Rolls on a beading machine are changed from the front, and one nut on each of the two shafts holds the roll back against its stop and keeps two drive keys from creeping out. The nut works in a recess in the roll's face, 80 mm across and 12 mm deep; measured from the recess floor, the shaft's M45 x 1.5 thread begins 2 mm out and ends level with the roll's face, and in the floor the roll's 60 mm bore is chamfered to 62 mm, with two keyways that reach 34.4 mm from the axis. Nothing may stand out beyond the roll, which turns both ways at 16 rpm and pushes endways on the nut, amid dust and loose scale; make 120 a year.

The nut has to bear on the roll outside a 62 mm hole, inside an 80 mm recess. At 76 mm across, less its 1 mm edges, it bears on a ring 6 mm wide and still drops in with 2 mm to spare all round. It also covers the keyways, which reach 34.4 mm from the axis, so the keys are shut in.

It is 11 mm thick and so lies 1 mm inside the roll's face. About 8 mm of the shaft's thread is engaged, between five and six turns.

No spanner can reach round it in a 2 mm gap. Two holes in the front face, 7 mm across, 7 mm deep and 60.5 mm apart, take a pin spanner instead. They leave 4 mm of steel behind them, so the bearing face stays whole.

The blank is C45 tube, turned and threaded in the lathe, then drilled and blackened.

CAD program (CadQuery, mm):

```python
"""Roll nut. A ring nut for a pin spanner; it bears on z = 0."""

import cadquery as cq

ROLL_THREAD = 45
ROLL_NUT_D = 76
ROLL_NUT_T = 11
SPANNER_HOLE = (7, 7)
EDGE = 1

# A plain ring with broken edges
nut = (
    cq.Workplane("XY")
    .circle(ROLL_NUT_D / 2)
    .circle(ROLL_THREAD / 2)
    .extrude(ROLL_NUT_T)
    .faces("<Z or >Z")
    .edges()
    .chamfer(EDGE)
)

result = (
    nut.copyWorkplane(cq.Workplane("XY", origin=(0, 0, ROLL_NUT_T)))
    .pushPoints([(s * (ROLL_THREAD + ROLL_NUT_D) / 4, 0) for s in (-1, 1)])
    .hole(*SPANNER_HOLE)
)
```
